- The part is the inner end of a folding drone arm: it holds the arm tube and hinges in a fork on the airframe.
- Datum: x aft, y outward from the joint face, z up.
- Fork: ears with a 16 mm gap centred on z 0; a 6 mm hinge pin at x 23, y 0, in an 8 mm polymer bush; a 6.5 mm clamping stud at x -25, y 0, kept from turning by a 3 mm pin along x.
- The fork's neck is 28 mm wide and ends at the joint face. The arm must stop against it after folding 95° aft.
- A sprung 4 mm catch pin in the fork, at x 31.4, y -4.3, must hold the arm at both ends of the fold.
- Arm tube: 25.4 mm outside, 1.2 mm wall, along y, starting at y 6, with a 3.1 mm hole through both walls along z at y 14. An 8 mm cable runs through it and must be gripped here, in a bush for a 14 mm hole.
- Peak rotor thrust is 84 N along z, at y 334.
- Made at 200 a year, for outdoor use.

At the joint face the thrust gives 84 N x 334 mm = 28 N m, so the tongue must fit closely and the tube must be held over some length. Milled 6061 does both in one piece.

The tongue is 15.9 mm thick, which leaves 0.1 mm in the fork. Behind it a 30 mm square block carries the joint face, and a round socket runs out to y 46. The tube sits 40 mm deep in a 25.55 mm bore, with 0.075 mm all round for adhesive. The socket wall is 2 mm. A 3 mm hole across the socket takes pins that set the rotor upright while the adhesive cures.

The 6 mm floor has a 14 mm hole for the cable grip, so a pull from folding never reaches the plug.

A rounded heel beside the hinge meets the neck at 95°. Two 4.2 mm holes, 95° apart about the hinge, take the catch pin with the arm open and folded.

The part in CadQuery (millimetres):

```python
"""Arm knuckle. The socket of the arm tube. Its heel meets the fork's neck when the arm is folded, and has a hole for the catch at each end of the fold.
The joint face, y 0 in the brief, is at y = 66 here."""

import math
import cadquery as cq

LEAD_IN = 0.5
LEAD_HOLE = 14
FOLD_Y = 66
FOLD_X = 23
EAR_R = 7
FOLD_HALF = 15
NECK_HALF = 14
FACE_X = {-1: -18, 1: 17}
TONGUE_T, KNUCKLE_SQUARE, KNUCKLE_L, KNUCKLE_FLOOR, KNUCKLE_PIN, SOCKET_D = 15.9, 20, 46, 6, 14, 25.55
FOLD_ANGLE = 95
HEEL_R = 4
HEEL_BACK = 8
FOLD_BUSH_D = 8
LOCK_X = -25
LOCK_R = 8
LOCK_D = 6.5
CATCH_HOLE = 4.2
ARM_START = FOLD_Y + KNUCKLE_FLOOR


def tangent(a, b):
    """The ends of a belt's straight from one circle (x, y, radius) to the next, given anticlockwise."""
    turn = math.atan2(b[1] - a[1], b[0] - a[0]) - math.acos((a[2] - b[2]) / math.dist(a[:2], b[:2]))
    return [(x + r * math.cos(turn), y + r * math.sin(turn)) for x, y, r in (a, b)]


def polar(radius, angle, centre=(0, 0)):
    return centre[0] + radius * math.cos(math.radians(angle)), centre[1] + radius * math.sin(math.radians(angle))


def heel_point(turn, out=0):
    """Where the heel meets the fork's neck, turned back about the fold's pin; out is further from the pin."""
    back, down = NECK_HALF + HEEL_R - FOLD_X, -HEEL_BACK
    return polar(math.hypot(back, down) + out, math.degrees(math.atan2(down, back)) + turn, (FOLD_X, FOLD_Y))


CATCH_OPEN, CATCH_FOLDED = heel_point(FOLD_ANGLE), heel_point(2 * FOLD_ANGLE)

web = FOLD_Y + KNUCKLE_SQUARE - 6
ear_start, heel_start = tangent((FOLD_X, FOLD_Y, EAR_R), (*CATCH_OPEN, HEEL_R))
heel_end = tangent((*CATCH_FOLDED, HEEL_R), (FOLD_HALF, web, 0))[0]
lock_start = tangent((-FOLD_HALF, web, 0), (LOCK_X, FOLD_Y, LOCK_R))[1]
ear_y = FOLD_Y - math.sqrt(EAR_R**2 - (FOLD_X - FACE_X[1]) ** 2)
lock_y = FOLD_Y - math.sqrt(LOCK_R**2 - (FACE_X[-1] - LOCK_X) ** 2)

# the tongue, with its ear, heel and lock
knuckle = (
    cq.Workplane("XY")
    .moveTo(FACE_X[1], FOLD_Y)
    .lineTo(FACE_X[1], ear_y)
    .threePointArc(polar(EAR_R, -120, (FOLD_X, FOLD_Y)), ear_start)
    .lineTo(*heel_start)
    .tangentArcPoint(heel_point(FOLD_ANGLE, HEEL_R), relative=False)
    .threePointArc(heel_point(1.5 * FOLD_ANGLE, HEEL_R), heel_point(2 * FOLD_ANGLE, HEEL_R))
    .tangentArcPoint(heel_end, relative=False)
    .lineTo(FOLD_HALF, web)
    .lineTo(FOLD_HALF, FOLD_Y + KNUCKLE_SQUARE)
    .lineTo(-FOLD_HALF, FOLD_Y + KNUCKLE_SQUARE)
    .lineTo(-FOLD_HALF, web)
    .lineTo(*lock_start)
    .threePointArc((LOCK_X - LOCK_R, FOLD_Y), (FACE_X[-1], lock_y))
    .lineTo(FACE_X[-1], FOLD_Y)
    .close()
    .extrude(TONGUE_T / 2, both=True)
    .edges("|Z")
    .filter(lambda e: abs(e.Center().y - web) < 0.01)
    .fillet(6)
)

# the square and the socket
joint = cq.Workplane("XZ", origin=(0, FOLD_Y, 0))
knuckle = (
    knuckle
    .union(joint.rect(2 * FOLD_HALF, 2 * FOLD_HALF).extrude(-KNUCKLE_SQUARE))
    .union(joint.circle(FOLD_HALF - 0.2).extrude(-KNUCKLE_L))
    .cut(cq.Workplane("XZ", origin=(0, ARM_START, 0)).circle(SOCKET_D / 2).extrude(-(KNUCKLE_L - KNUCKLE_FLOOR)))
    .cut(joint.circle(LEAD_HOLE / 2).extrude(-KNUCKLE_FLOOR))
)

for d, place in (
    (FOLD_BUSH_D, (FOLD_X, FOLD_Y)),
    (LOCK_D, (LOCK_X, FOLD_Y)),
    (CATCH_HOLE, CATCH_OPEN),
    (CATCH_HOLE, CATCH_FOLDED),
    (3, (0, FOLD_Y + KNUCKLE_PIN)),
):
    knuckle = knuckle.cut(cq.Workplane("XY").moveTo(*place).circle(d / 2).extrude(FOLD_HALF, both=True))

# the stud's key pin
knuckle = knuckle.cut(cq.Workplane("YZ", origin=(LOCK_X - LOCK_R, FOLD_Y, 0)).circle(3 / 2).extrude(LOCK_R))

# the chamfers at the mouths of the bush's hole and the socket
knuckle = (
    knuckle
    .edges("%CIRCLE")
    .edges(cq.selectors.NearestToPointSelector((FOLD_X, FOLD_Y, -TONGUE_T / 2)))
    .chamfer(LEAD_IN)
    .faces(">Y")
    .edges(cq.selectors.RadiusNthSelector(0))
    .chamfer(LEAD_IN)
)

result = knuckle
```
